A 70 g light switch watches for a sagging hose inside a boom. Hold it 130 mm in front of an upright steel post, 2 mm thick and 16 mm wide, with the switch's middle 15 mm below the post's top. Two M5 screws, 20 mm apart along the boom, fix it, and it looks straight across. The boom's cover is 10 mm outside the arm's inner face, so the arm has to be thin. Driving over bars shakes it with perhaps 10 g, and wash water runs through. Production takes 150 a year.

The switch must keep its aim, and the arm is weakest sideways, across its thickness. A shake of 10 g is 7 N from the switch at 130 mm and about 10 N from the arm itself at 67 mm, together 1.6 N·m. With a root 60 mm high and 2 mm thick, 1,600 / 40 = 40 MPa, so thin sheet is enough and 8 mm stays free to the cover.

It is a flat laser-cut piece of S235, which welds to the steel post and is painted afterwards. The top edge is level with the post's top. The lower edge rises toward the tip, so the arm narrows from 60 mm at the weld, where bending is greatest, to 34 mm at the switch's middle. It ends 20 mm beyond the switch's middle, with 4 mm corner radii. The screws pass two 5.5 mm holes into the switch's own threads.

The part in CadQuery (millimetres):

```python
"""Slack arm, drawn flat: -x is forward along the boom and y is up. The post's front face is at x = -120, and its top at y = 170."""

import cadquery as cq

CLEAR = {3: 3.4, 4: 4.5, 5: 5.5, 6: 6.6, 8: 9, 10: 11}
BOOM_X = 120
END_T = 2
SLACK_AT = (-250, 155)
SLACK_ARM_W = 30
UNITS = {"Wheel driver": (170, 110, 60), "Converter": (140, 70, 40), "Contactor": (76, 50, 66), "Fuse holder": (90, 36, 34), "Inverter": (150, 70, 120),
         "Controller": (140, 60, 45), "Safety relay": (66, 44, 90), "Radio": (60, 50, 30), "Touch screen": (204, 146, 30), "Sounder": (64, 64, 50),
         "Stop button": (68, 40, 42), "Front lamp": (150, 40, 34), "Boom lamp": (124, 22, 20), "Home switch": (40, 50, 30),
         "Distributor": (130, 80, 44), "Junction box": (100, 60, 30), "Splitter": (70, 24, 24), "Pack fuse": (90, 36, 34), "Small fuse": (60, 24, 28),
         "Key switch": (56, 44, 30), "Charge socket": (90, 64, 34), "Bus hub": (100, 40, 26), "Fuse box": (90, 50, 36), "Boom contactor": (60, 40, 45),
         "Isolator": (90, 64, 40), "Pre-charge": (60, 34, 30), "Slack switch": (40, 50, 30)}
UNIT_HOLE_INSET = 10

(x, z), half = SLACK_AT, SLACK_ARM_W / 2

arm = (
    cq.Workplane("XY")
    .polyline([(x - 20, z - half), (-BOOM_X, z - 3 * half), (-BOOM_X, z + half), (x - 20, z + half)])
    .close()
    .extrude(END_T)
    .edges("|Z").edges("<X")
    .fillet(4)
    .faces(">Z").workplane(origin=(x, z, 0))
    .rarray(UNITS["Slack switch"][0] - 2 * UNIT_HOLE_INSET, 1, 2, 1)
    .hole(CLEAR[5])
)

result = arm
```
